Two level dosing pumps share one carrier between their barrels and the air cylinders that drive them. Design that carrier; 30 a year.

Datum: midway between the two pump axes, on the face towards the barrels. The axes are level and 44 mm apart, 22 mm to either side. Each barrel is 31 mm outside and 23 mm in the bore, and must come out for cleaning. Two M6 tie rods, 21 mm above and below the datum, pull the barrels against the carrier.

On the other face sit compact cylinders, 39.5 mm square, each held by two long M4 screws on opposite corners of a 26 mm square. Each pushes with 245 N. A vertical plate 48 mm behind the datum carries everything. A hood leaves 45 mm in front, and 39 mm is free below. Liquid that creeps past a piston must show itself and not reach the cylinder.

Barrel and cylinder must share an axis, so both sit on one block: 25.4 mm 6061 plate, 90 × 56 mm, milled and anodised. Two separate brackets would have to be aligned for each pump.

Each barrel enters a 31 mm seat 10 mm deep and stops on the ledge round a 24 mm through hole, which clears the piston. The cylinders have no pilot here; their screws are tightened last, with the piston in its barrel to centre them. The M4 threads are 12.5 mm deep.

The pumping forces close within the block: the liquid pushes the barrels' far end away with 2 × 245 N, and the two tie rods bring that back, 245 N each. Their M6 threads are 16 mm deep. The rear plate therefore carries only weight, on two M6 screws in the rear edge.

A 5.5 mm hole drilled up from below into each bore, between barrel and cylinder, lets a leak drip out before it reaches the cylinder.

The part in FreeCAD (millimetres):

```python
"""Pump bulkhead, drawn lying on its face towards the barrels, with the datum as origin: x runs back to the rear plate, y up, z towards the air cylinders. What passes a piston drips out of a hole below, towards -y."""

import FreeCAD as App
import Part
from FreeCAD import Vector

UP = Vector(0, 0, 1)
DOWN = Vector(0, 0, -1)
LEFT = Vector(-1, 0, 0)
BACK = Vector(0, 1, 0)
SIDES = (-1, 1)
P25 = 25.4
CLEAR = {3: 3.4, 4: 4.5, 5: 5.5, 6: 6.6, 8: 9, 10: 11, 16: 17.5}  # clearance holes to ISO 273
LEAD_IN = 0.5
PUMP_Y = 486
PUMP_BACK = 534
PUMP_PITCH = 44
PUMP_BLOCK = (84, 56)
PUMP_BORE = 23
BARREL_D = 31
BARREL_PILOT = 10
TIE_RODS = [(0, j * 21) for j in SIDES]
TIE_ROD_IN = 14
DOSE_BOLTS = [(i * 13, i * 13) for i in SIDES]


def level(points, z):
    return [(x, y, z) for x, y in points]


def plate(length, width, thickness, radius=2, centre=(0, 0), z=0):
    corner = Vector(centre[0] - length / 2, centre[1] - width / 2, z)
    box = Part.makeBox(length, width, thickness, corner)
    uprights = [e for e in box.Edges if abs(e.BoundBox.ZLength - thickness) < 0.001]
    return box.makeFillet(radius, uprights)


def holes(d, depth, starts, way=UP):
    return [Part.makeCylinder(d / 2, depth, Vector(*p), way) for p in starts]


def seats(d, depth, starts, way=UP):
    """Bores that fit, each with its lead-in."""
    lead_ins = [Part.makeCone(d / 2 + LEAD_IN, d / 2, LEAD_IN, Vector(*p), way) for p in starts]
    return holes(d, depth, starts, way) + lead_ins


PUMPS = [(i * PUMP_PITCH / 2, 0) for i in SIDES]

front, back, low = -PUMP_BLOCK[0] / 2, PUMP_BACK - PUMP_Y, -PUMP_BLOCK[1] / 2
bulkhead = plate(back - front, PUMP_BLOCK[1], P25, centre=((front + back) / 2, 0))
cuts = seats(BARREL_D, BARREL_PILOT, level(PUMPS, 0))
cuts += holes(PUMP_BORE + 1, P25, level(PUMPS, 0))
cuts += holes(CLEAR[5], -low, [(x, low, (BARREL_PILOT + P25) / 2) for x, _ in PUMPS], BACK)
cuts += holes(6, TIE_ROD_IN + 2, level(TIE_RODS, 0))
cuts += holes(4, 12.5, [(x + u, v, P25) for x, _ in PUMPS for u, v in DOSE_BOLTS], DOWN)
cuts += holes(6, 14, [(back, y, P25 / 2) for _, y in TIE_RODS], LEFT)

result = bulkhead.cut(cuts).removeSplitter()
Part.show(result)
```
